This is the outer skin of a harness's back panel. It keeps clothing and fingers out of the moving straps inside. Heights are from the panel's foot, widths from the centre line.

- Sewn behind the edges of a 3 mm pad that is 170 mm wide; its inner face stands 22.5 mm above the pad's front.
- Its top tucks 10 mm under a cap whose edge is at 362 mm.
- A hand must reach two cord eyes at ±56 mm, which move between 275 and 329 mm while the beam that carries them is level. It also tilts by up to 52°, which takes them from 232 to 375 mm.
- Carries a 19 mm long strap keeper on the centre line at 243 mm.
- A cross tape, 150 × 8 mm, is sewn behind it at 352 mm.
- Two elastics, 30 mm wide, leave at the bottom at ±59 mm, 68 mm up.
- No working load; rubbing, sweat, washing at 30 °C.
- 3,000 a year.

One piece of 1 mm woven nylon does this, with mesh behind its window. It is laser-cut, because the window edges stay bare and the beam seals them as it cuts; a die would leave them to fray or need binding.

The sides roll down at a 10 mm inside radius, run past the pad's edge and turn under it with a 6 mm hem. All the folds are straight and parallel to the spine, so the blank is flat and simply creased.

The upper window is 132 mm wide and runs from 222 to 362 mm, so both cord eyes stay within reach at every height of their beam, once it is pushed level; tilted, it can take one up to 375 mm, under the cap. The window would leave nothing to hold the keeper, so a 36 mm tongue stands up its middle, and the cross tape ties the tongue's top to both sides. There is no lower window: one from 93 to 187 mm would leave a hole of 132 × 94 mm over the moving elastics, and no hand needs to go in there. The foot is cut away upward from 40 mm off centre, which opens the corners for the elastics. The window's outer corners are rounded at 3 mm against tearing. So are the two inside corners at the tongue's root, at ±18 mm and 222 mm up, because a tear can start at a sharp one.

The cover alone does not keep fingers and clothing out, because the window leaves a gap of 48 × 140 mm on each side of the tongue. So a 148 × 156 mm piece of mesh closes it from behind. The mesh laps the cover by 8 mm all round, runs behind the keeper and the cross tape, and is sewn on taut, as the moving parts pass about 1 mm behind it. It has a 110 mm coil zip on its front at ±50 mm, from 232 to 342 mm up, so that a hand can still reach each eye. The zips close upward, which rests their sliders clear of the elastics. The mesh with its zips is a piece of its own, and is asked of the panel's designer.

The part in FreeCAD (millimetres):

```python
"""Cover. x runs across from the centre line and y up the spine, with the panel's foot at y = 327.
z = 0 is the middle of the cloth's flat front, and +z points away from the wearer."""

import FreeCAD as App
import Part
from FreeCAD import Vector
from math import cos, radians, sin

CLOTH = 1
WIDE_WEB = 38
PANEL_X = 86
BACK_PAD_T = 3
WINDOW_TAPE_Y, WINDOW_TAPE = 679, (150, 8)
COVER_Z, COVER_R, COVER_FOOT, COVER_TOP, COVER_HEM = 22.5, 10, 395, 699, 6
COVER_BEVEL = (40, 0.62)
WINDOW_X, WINDOW_END_X, WINDOW_R = 66, 42, 3
UPPER_WINDOW = (549, 560, 677, 689)
TAB_Y = 532


def both_sides(half):
    """A symmetric outline from its right half."""
    return [*half, *((-x, y) for x, y in reversed(half) if x)]


def plate(outline):
    """A flat piece of cloth, from its outline."""
    points = [Vector(x, y, -CLOTH / 2) for x, y in outline]
    return Part.Face(Part.makePolygon(points + points[:1])).extrude(Vector(0, 0, CLOTH))


def upright_edges(shape):
    return [e for e in shape.Edges if e.BoundBox.ZLength > CLOTH / 2]


def round_fold(centre, radius, angle, y):
    """A point on a fold, at an angle from the flat front."""
    x, z = centre
    return Vector(x + radius * sin(radians(angle)), y, z + radius * cos(radians(angle)))


COVER_FLAT_X = PANEL_X - COVER_R
FOLD_R = COVER_R + CLOTH / 2
HEM_R = 1.5 * CLOTH
FOLD_CENTRE = (COVER_FLAT_X, -FOLD_R)
HEM_CENTRE = (COVER_FLAT_X + FOLD_R - HEM_R, -FOLD_R - (COVER_Z - COVER_R + BACK_PAD_T - CLOTH))

bevel_x, slope = COVER_BEVEL
side = COVER_FLAT_X + radians(90) * FOLD_R
fold_foot = COVER_FOOT + (COVER_FLAT_X - bevel_x) * slope
corner = COVER_FOOT + (side - bevel_x) * slope


def window(heights):
    """An opening round a tongue. Zipped mesh, a piece of its own, closes it from behind."""
    opening = plate(both_sides(list(zip((WINDOW_END_X, WINDOW_X, WINDOW_X, WINDOW_END_X), heights))))
    opening = opening.makeFillet(WINDOW_R, upright_edges(opening))
    # a tongue under the strap carries the keeper
    width = WIDE_WEB - 2
    tongue = Part.makeBox(width, WINDOW_TAPE_Y + WINDOW_TAPE[1] / 2 - TAB_Y, CLOTH, Vector(-width / 2, TAB_Y, -CLOTH / 2))
    tongue = tongue.makeFillet(WINDOW_R, upright_edges(tongue))
    opening = opening.cut(tongue)
    root = [e for e in upright_edges(opening)
            if abs(abs(e.CenterOfMass.x) - width / 2) < 0.01 and abs(e.CenterOfMass.y - heights[0]) < 0.01]
    return opening.makeFillet(WINDOW_R, root)  # the tongue's root


def flat_cover():
    flat = plate(both_sides([(bevel_x, COVER_FOOT), (COVER_FLAT_X, fold_foot), (COVER_FLAT_X, COVER_TOP)]))
    return flat.cut(window(UPPER_WINDOW))


def side_fold():
    """A loft through the fold's sections, as the bevel runs on round it."""
    steps = 10
    inner, outer = FOLD_R - CLOTH / 2, FOLD_R + CLOTH / 2
    sections = []
    for k in range(steps + 1):
        angle = 90 * k / steps
        foot = fold_foot + (corner - fold_foot) * k / steps
        points = [
            round_fold(FOLD_CENTRE, inner, angle, foot),
            round_fold(FOLD_CENTRE, inner, angle, COVER_TOP),
            round_fold(FOLD_CENTRE, outer, angle, COVER_TOP),
            round_fold(FOLD_CENTRE, outer, angle, foot),
        ]
        sections.append(Part.makePolygon(points + points[:1]))
    return Part.makeLoft(sections, True, False)


def side_and_hem():
    """The side wall and the hem that turns in behind it."""
    inner, outer = HEM_R - CLOTH / 2, HEM_R + CLOTH / 2
    x, z = HEM_CENTRE
    out_a, out_m, out_b = [round_fold(HEM_CENTRE, outer, angle, corner) for angle in (90, 135, 180)]
    in_a, in_m, in_b = [round_fold(HEM_CENTRE, inner, angle, corner) for angle in (90, 135, 180)]
    top_out = Vector(x + outer, corner, -FOLD_R)
    top_in = Vector(x + inner, corner, -FOLD_R)
    hem_out = Vector(x - COVER_HEM, corner, z - outer)
    hem_in = Vector(x - COVER_HEM, corner, z - inner)
    profile = Part.Wire([
        Part.LineSegment(top_out, out_a).toShape(),
        Part.Arc(out_a, out_m, out_b).toShape(),
        Part.LineSegment(out_b, hem_out).toShape(),
        Part.LineSegment(hem_out, hem_in).toShape(),
        Part.LineSegment(hem_in, in_b).toShape(),
        Part.Arc(in_b, in_m, in_a).toShape(),
        Part.LineSegment(in_a, top_in).toShape(),
        Part.LineSegment(top_in, top_out).toShape(),
    ])
    return Part.Face(profile).extrude(Vector(0, COVER_TOP - corner, 0))


right = [side_fold(), side_and_hem()]
left = [piece.mirror(Vector(0, 0, 0), Vector(1, 0, 0)) for piece in right]
cover = flat_cover().multiFuse(right + left, 1e-4)

result = cover
Part.show(result)
```
